Top cover of a folding quadcopter's body; 100,000 a year. Millimetres: x left, y aft, z up from ground.

- Lower shell: seam z 30.2 to y −42, 34.6 to −8, falling to 21.4 at 14, then level. Half-width 24.8 at the nose (−56.7), 26.8 at −22, 20.5 at −5, 18.4 at 48, bulging to 27.2 over y 20–41.
- Front arms: pivots (±20.5, −28), 10.5 wide, centreline 5 noseward, top z 42. This part stops them 30° forward of square and, folded, 87° aft of it, a swing of 117°, against 0.05 N·m.
- Pivot hubs: 7.3 across; flange 10.2, up to z 43.25; caps to z 48.
- 1.7 screws: from below (±21, −42.4); from above (±12.2, 41.8), onto posts at z 31.8.
- Camera yoke: 40.2 wide, to z 40.4.
- Hanging board: z 40.8, 1.4 screws (−6.2, 3), (6.2, 22).
- Button: 6.1, (0, −5.5).
- Lamp window: 5.4 wide, y 2.2–34.
- Battery: 28.4 wide; latch 12.4, to z 28.5 in the door; its barb, to z 29.75 at y 46.45, catches inside this part's tail wall.

At this volume a cover with so many openings is injection moulded, in ABS with 1.2 mm walls and 1° draft. The arm slots, yoke arch and battery door all open at the seam, so the core forms them and the mould needs no slides.

The slots' ends are the arms' stops. A 1.1 mm buttress stands behind each end. The hood's screw columns stand close behind the open stops and pass their load to the lower shell. The slot leaves 0.4 mm above the arm.

Over each front pivot a sleeve with a 7.4 mm bore steadies the hub and guides the cap. Its recess ends 0.05 mm above the flange, so the shell backs it when an arm is knocked upward.

The tail's screws sit in wells that reach down to the posts, so short screws do. Two bosses under the deck carry the hanging board. The door's head has a notch for the latch; it ends at z 28.6, so the wall above it holds the barb by 1.15 mm.

The part in CadQuery (millimetres):

```python
"""Upper shell."""

import math
import cadquery as cq

WALL = 1.2
DRAFT = 1.0  # walls, degrees
PIN_DRAFT = 0.5  # posts, ribs and cored holes, degrees
PLAY = 0.2  # running fits between mouldings
SMALL_SCREW, LARGE_SCREW = 1.4, 1.7  # thread-forming screws
PILOT = {SMALL_SCREW: 1.1, LARGE_SCREW: 1.35}
CLEAR = {LARGE_SCREW: 1.9}
HEAD_ROOM = {LARGE_SCREW: 3.6}
ARM_WIDTH = 10.5
ARM_HEIGHT = 11
ARM_EDGE = 1.3
ARM_OFFSET = 5  # the arm's middle line passes beside its pivot, so that it folds flat along the body
ROOT_Z = 4
FRONT = dict(pivot=(20.5, -28), z=31, heading=-30, fold=117, hand=-1)
REAR = dict(z=10)
SEAT_Z = -0.8
POST_TOP = 12.6  # of a front arm's pivot post, above the arm's underside
THRUST_Z = ARM_HEIGHT + 0.05
RETAINER_D = 10.2
RETAINER_HUB = 7.3
NOSE, TAIL, BULKHEAD = -56.5, 48, -44.3
REAR_SEAM, NOSE_SEAM, SILL = REAR["z"] + ARM_HEIGHT + 0.4, FRONT["z"] + SEAT_Z, FRONT["z"] + ROOT_Z - 0.4
SEAM = [(-90, NOSE_SEAM), (-42, NOSE_SEAM), (-41.7, SILL), (-8, SILL), (14, REAR_SEAM), (90, REAR_SEAM)]  # (y, z)
UPPER_PLAN = [(24.8, NOSE - 0.2, 6), (26.8, -22, 12), (20.5, -5, 20), (18.4, TAIL, 4)]  # the hood's sides lean in, not out
DECK, DECK_CREST, DECK_R_ALONG, DECK_R_ACROSS, DECK_EDGE = 48.6, -3, 440, 125, 1.3
TAIL_SLOPE = [(37, 46.8), (TAIL, 30)]  # (y, z)
FACET = [(-28, 16, 11), (-14, 15.5, 19), (-3, 15.2, 30), (52, 13, 30)]  # y, the crease's x, slope
BROW_STEP, NOSE_DRAFT, NOSE_CREASE = 0.8, 2, [(-47.5, 42), (-53, NOSE_SEAM)]  # the brow's step runs on down the hood's sides, (y, z), and fades out at the seam
BROW_LINE = [(32, -47.3, 0), (20.3, -47.8, 1.5), (17, -53.2, 1.5)]
ARCH_HALF, ARCH_TOP, ARCH_R, ARCH_BEVEL = 20.4, 40.8, 6, 0.7
HOOD_SCREW = (21, -42.4)  # from below, close behind a front arm's open stop
TAIL_SCREW, TAIL_SCREW_Z = (12.2, 41.8), 33  # from above, in wells of the tail's slope, into the posts below
TAIL_NICK_X, TAIL_NICK_Y = (6.5, 10), 34.6  # beside the tongue, in the deck's rear edge
BOSS_D = 12
BOSS_TOP = 48
BOSS_BLEND = 1
CAP_SEAT_D = 7.5
CAP_FLOOR = FRONT["z"] + POST_TOP + WALL
BULGE_PLAN = [(14, 15.5, 0), (27.2, 26.8, 7), (27.2, 35, 7), (14, 45, 0)]
BULGE_SCOOP, BULGE_SCOOP_R = (34.5, 41), 15.3  # (x, z) of the hollow that blends it into the side
FOLDED_STOP = 18.7  # along a front arm, where its slot ends; beyond the stop the arm lands on the rear bulge
TONGUE_HALF, TONGUE_GROOVE, TONGUE_DEEP = 5.9, 0.5, 0.3
BUTTON_Y = -5.5
BUTTON_D = 6.1
STRIP_HALF, STRIP_Y = 2.7, (2.2, 34)
TAIL_VENTS, TAIL_VENT_Y = (-8, -4, 0, 4, 8), (41, 44.8)
PACK_HALF = 14.2
PACK_Z = (9.5, 25)
PACK_BEVEL = 2.8
LATCH_HALF = 6.2
DOOR_TOP = 28.6
TRAY_Z = PACK_Z[1] + 0.3
BOARD_THICK = 1
FLIGHT_HALF = 15
KEY_BOARD_Z = 39.8
KEY_BOARD_HOLES = [(-6.2, 3), (6.2, 22)]


def polar(r, angle):
    return r * math.cos(math.radians(angle)), r * math.sin(math.radians(angle))


def turned(x, y, angle, about=(0, 0)):
    c, s = polar(1, angle)
    return about[0] + x * c - y * s, about[1] + x * s + y * c


def both_sides(half):
    """Corners or places of the left half, followed by those of the right."""
    return [*half, *[(-p[0], *p[1:]) for p in reversed(half)]]


def rect(x0, x1, y0, y1, r=0):
    return [(x0, y0, r), (x1, y0, r), (x1, y1, r), (x0, y1, r)]


def outline(corners, z=0, inset=0):
    """A closed outline of lines and arcs through corners (x, y, radius), drawn inset inside them."""
    points = [cq.Vector(c[0], c[1], z) for c in corners]
    way = math.copysign(1, sum(a.cross(b).z for a, b in zip(points, points[1:] + points[:1])))
    ends = []
    for k, (p, corner) in enumerate(zip(points, corners)):
        a, b = (p - points[k - 1]).normalized(), (points[(k + 1) % len(points)] - p).normalized()
        bend = math.atan2(a.cross(b).z, a.dot(b))
        p = p + cq.Vector(-a.y - b.y, a.x + b.x, 0) * (way * inset / (1 + a.dot(b)))
        r = max(corner[2] - inset * math.copysign(1, bend * way), 0.1) if len(corner) > 2 and corner[2] else 0
        run = r * math.tan(abs(bend) / 2)
        ends.append((p - a * run, p + b * run, a))
    edges = []
    for (start, end, heading), following in zip(ends, ends[1:] + ends[:1]):
        if start != end:
            edges.append(cq.Edge.makeTangentArc(start, heading, end))
        edges.append(cq.Edge.makeLine(end, following[0]))
    return cq.Wire.assembleEdges(edges)


def prism(corners, z0, z1, draft=DRAFT, inset=0, plane="XY"):
    """The outline at z0, drawn out to z1 and narrowing that way by the draft."""
    plane = cq.Plane.named(plane)
    place = cq.Location(plane)
    base = outline(corners, z0, inset).moved(place)
    if not draft:
        return cq.Workplane(obj=cq.Solid.extrudeLinear(base, [], plane.zDir * (z1 - z0)))
    lean = math.tan(math.radians(draft)) * abs(z1 - z0)
    end = outline(corners, z1, inset + lean).moved(place)
    return cq.Workplane(obj=cq.Solid.makeLoft([base, end], True))


def peg(d, z0, z1, at=(0, 0), draft=PIN_DRAFT, plane="XY"):
    """A post or core pin, d across at z0 and narrowing toward z1 by the draft."""
    plane = cq.Plane.named(plane)
    base = cq.Plane(plane.toWorldCoords((*at, z0)), plane.xDir, plane.zDir * math.copysign(1, z1 - z0))
    height = abs(z1 - z0)
    if draft:
        pin = cq.Solid.makeCone(d / 2, d / 2 - math.tan(math.radians(draft)) * height, height)
    else:
        pin = cq.Solid.makeCylinder(d / 2, height)
    return cq.Workplane(obj=pin.moved(cq.Location(base)))


def pair(solid):
    return solid.newObject([solid.val(), solid.val().mirror("YZ")])


def arm_point(arm, x, y, folded=False):
    """Where a point of the left arm lies in the plan."""
    return turned(x, arm["hand"] * y, arm["heading"] + folded * arm["fold"], arm["pivot"])


def deck_z(x, y):
    return DECK - (y - DECK_CREST) ** 2 / (2 * DECK_R_ALONG) - x**2 / (2 * DECK_R_ACROSS)


def under_deck(inset=0):
    """All that lies under the crowned deck, or under a surface inset below it."""
    half, reach = 34, 76
    xs = [half * i / 8 for i in range(-8, 9)]
    ys = [DECK_CREST + reach * j / 8 for j in range(-8, 9)]
    crown = cq.Face.makeSplineApprox(
        [[cq.Vector(x, y, deck_z(x, y) - inset) for y in ys] for x in xs], tol=1e-4, minDeg=3, maxDeg=8
    )
    return cq.Workplane(obj=cq.Solid.extrudeLinear(crown, cq.Vector(0, 0, -50)))


def facet(inset=0):
    """What the sloping shoulder takes off the hump's left edge."""
    sections = []
    for y, x, slope in FACET:
        z, fall = deck_z(x, y) - inset / math.cos(math.radians(slope)), math.tan(math.radians(slope))
        points = [(x - 1.5, y, z + 1.5 * fall), (30, y, z - (30 - x) * fall), (30, y, 60), (x - 1.5, y, 60)]
        sections.append(cq.Wire.makePolygon([cq.Vector(*p) for p in points], close=True))
    return cq.Workplane(obj=cq.Solid.makeLoft(sections, True))


def bulge(inset=0):
    """The swelling over the left rear pivot."""
    swelling = prism(BULGE_PLAN, REAR_SEAM - inset, BULGE_SCOOP[1] - 1 - inset, inset=inset)
    return swelling.cut(peg(2 * (BULGE_SCOOP_R + inset), 0, -60, BULGE_SCOOP, 0, "XZ"))


def upper_body(inset=0):
    """The upper shell's outside, or with inset its room."""
    body = prism(both_sides(UPPER_PLAN), REAR_SEAM - inset, 55, inset=inset).intersect(under_deck(inset))
    body = body.faces(">Z").edges().fillet(max(DECK_EDGE - inset, 0.5))
    body = body.union(pair(bulge(inset)))

    (y0, z0), (y1, z1) = TAIL_SLOPE
    tail = [(-90, -10), (y1 + (y1 - y0), -10), (y1 + (y1 - y0), z1 - (z0 - z1)), (y0 - (y1 - y0), z0 + (z0 - z1)), (-90, z0 + (z0 - z1))]
    body = body.intersect(prism(tail, -40, 40, 0, inset, "YZ"))
    body = body.cut(pair(facet(inset)))

    brow = prism([(32, -70), *both_sides(BROW_LINE), (-32, -70)], 55, 35, 2, -0.35 - inset)
    body = body.cut(brow.cut(under_deck(inset + BROW_STEP)))

    (y0, z0), (y1, z1) = NOSE_CREASE
    nose = prism([(-70, z1 - 1), (y1 - (y0 - y1) / (z0 - z1), z1 - 1), (y0, z0), (y0, z0 + 4), (-70, z0 + 4)], -40, 40, 0, -inset, "YZ")
    return body.cut(nose.cut(prism(both_sides(UPPER_PLAN), NOSE_SEAM - 1, 55, NOSE_DRAFT, inset + 0.2)))


def boss_blend():
    """The flare at the foot of the left deck boss. It fades out toward the deck's edge."""
    (x, y), r = FRONT["pivot"], BOSS_D / 2
    deck = cq.Plane(
        origin=(x, y, deck_z(x, y)),
        xDir=(1, 0, -x / DECK_R_ACROSS),
        normal=(x / DECK_R_ACROSS, (y - DECK_CREST) / DECK_R_ALONG, 1),
    )
    rings = [(r + BOSS_BLEND + 0.1, -BOSS_BLEND - 0.1, -1.1), (r + BOSS_BLEND - 0.1, -BOSS_BLEND, -0.25), (r - 0.2, 0, 0.6)]  # radius, shift across, height
    wires = [
        cq.Wire.makeCircle(radius, cq.Vector(shift, 0, z), cq.Vector(0, 0, 1)).moved(cq.Location(deck))
        for radius, shift, z in rings
    ]
    return cq.Workplane(obj=cq.Solid.makeLoft(wires, True))


def under_seam():
    return prism([(-90, -40), *SEAM, (90, -40)], -70, 70, 0, plane="YZ")


def front_slot():
    """The left front arm's way through the upper shell; its ends are the arm's stops."""
    near, far = ARM_OFFSET - ARM_WIDTH / 2 - 0.03, ARM_OFFSET + ARM_WIDTH / 2 + 0.03
    end = arm_point(FRONT, FOLDED_STOP, near, True)
    corners = [arm_point(FRONT, 34, far), arm_point(FRONT, 4, far), (16, -38), (16, end[1]), end, arm_point(FRONT, 28, near, True), (45, 0)]
    slot = prism(corners, FRONT["z"] - 2, FRONT["z"] + ARM_HEIGHT + 0.4, inset=-2 * math.tan(math.radians(DRAFT)))
    return slot.edges(">Z").fillet(ARM_EDGE)


def arch():
    """The camera's opening in the hood, bevelled along its front edge."""
    corners, front = rect(-ARCH_HALF, ARCH_HALF, 0, ARCH_TOP, ARCH_R), -NOSE - ARCH_BEVEL
    return prism(corners, -BULKHEAD, front, 0, plane="XZ").union(prism(corners, front, front + 3, -45, plane="XZ"))


def door_head():
    """The door's upper half: bevelled like the battery's lid, with a notch for the latch."""
    x, notch = PACK_HALF + 0.3, LATCH_HALF + 0.4
    half = [(x + 0.2, REAR_SEAM - 1), (x + 0.1, TRAY_Z - PACK_BEVEL - 0.3), (x - PACK_BEVEL - 0.2, TRAY_Z), (notch + 0.1, TRAY_Z), (notch, DOOR_TOP)]
    return prism(both_sides(half), 5 - TAIL, -8 - TAIL, 0, plane="XZ")


def tail_well():
    return peg(HEAD_ROOM[LARGE_SCREW], TAIL_SCREW_Z, 46, TAIL_SCREW, -DRAFT)


def strip_shape(z0, z1, inset=0):
    corners = [(-STRIP_HALF, STRIP_Y[0], STRIP_HALF - 0.2), (STRIP_HALF, STRIP_Y[0], STRIP_HALF - 0.2), (STRIP_HALF, STRIP_Y[1], 0.4), (-STRIP_HALF, STRIP_Y[1], 0.4)]
    return prism(corners, z0, z1, inset=inset)


def retainer_room(at):
    return peg(RETAINER_D + PLAY, FRONT["z"] + THRUST_Z + WALL + 0.05, SILL, at, -DRAFT)


def make_upper_shell():
    boss = peg(BOSS_D + 0.3, FRONT["z"] + ARM_HEIGHT, BOSS_TOP, FRONT["pivot"], 2).edges(">Z").fillet(0.5)
    shell = upper_body().union(pair(boss)).union(pair(boss_blend()))
    shell = shell.cut(upper_body(WALL)).cut(under_seam())
    shell = shell.cut(pair(front_slot())).cut(arch()).cut(door_head())
    for x in TAIL_VENTS:
        shell = shell.cut(prism(rect(x - 0.9, x + 0.9, *TAIL_VENT_Y, 0.5), 46, 29.5))
    y, z = TAIL_NICK_Y, deck_z(TAIL_NICK_X[0], TAIL_NICK_Y)
    shell = shell.cut(pair(prism([(y, z + 0.1), (y + 4, z - 1.5), (y + 4, z + 1), (y, z + 1)], *TAIL_NICK_X, 0, plane="YZ")))

    # the tongue's seam, the window of the charge lamps, the button's hole
    outer, inner = TONGUE_HALF + TONGUE_GROOVE / 2, TONGUE_HALF - TONGUE_GROOVE / 2
    seam = both_sides([(outer, BUTTON_Y - outer, outer - 0.2), (outer, 41), (inner, 41), (inner, BUTTON_Y - inner, inner - 0.2)])
    shell = shell.cut(prism(seam, 44, 50, 0).cut(under_deck(TONGUE_DEEP)))
    shell = shell.cut(strip_shape(44, 50, -0.1)).cut(peg(BUTTON_D + 0.3, 46, 50, (0, BUTTON_Y), DRAFT))

    # front pivots: a sleeve steadies the pivot's hub, and guides the cap
    for at in both_sides([FRONT["pivot"]]):
        shell = shell.union(peg(CAP_SEAT_D + 2.2, BOSS_TOP - 1, CAP_FLOOR - WALL - 0.4, at))
        shell = shell.cut(retainer_room(at)).cut(peg(RETAINER_HUB + 0.1, CAP_FLOOR - 2, 50, at, -DRAFT))

    # a buttress behind each front arm's open stop, and one behind its folded stop
    room = upper_body(WALL / 2)
    far, stop = ARM_OFFSET + ARM_WIDTH / 2 + 0.3, arm_point(FRONT, FOLDED_STOP, 0, True)[1] + 0.5
    for plan in ([arm_point(FRONT, u, v) for u, v, _ in rect(-3, 14, far, far + 1.1)], rect(FLIGHT_HALF + 0.4, FRONT["pivot"][0] + 0.3, stop, stop + 1.1)):
        shell = shell.union(pair(prism(plan, SILL + 0.2, DECK, -PIN_DRAFT).intersect(room)))

    # columns that screw the hood to the lower shell's shoulders, and carry the open stops' load there
    shell = shell.union(pair(peg(3.6, NOSE_SEAM, DECK, HOOD_SCREW, -PIN_DRAFT).intersect(room)))
    shell = shell.cut(pair(peg(PILOT[LARGE_SCREW] + 0.06, NOSE_SEAM - 0.1, NOSE_SEAM + 13, HOOD_SCREW)))

    # wells of the tail's two screws
    shell = shell.union(pair(peg(HEAD_ROOM[LARGE_SCREW] + 2, TAIL_SCREW_Z - WALL, DECK, TAIL_SCREW, -DRAFT).intersect(room)))
    shell = shell.cut(pair(tail_well()))
    shell = shell.cut(pair(peg(CLEAR[LARGE_SCREW], TAIL_SCREW_Z - 2, TAIL_SCREW_Z + 1, TAIL_SCREW, 0)))

    # bosses of the key board
    for at in KEY_BOARD_HOLES:
        shell = shell.union(peg(3.1, KEY_BOARD_Z + BOARD_THICK, deck_z(*at) - 0.7, at, -PIN_DRAFT))
        shell = shell.cut(peg(PILOT[SMALL_SCREW], KEY_BOARD_Z, KEY_BOARD_Z + 6, at, 0))
    return shell


result = make_upper_shell()
```
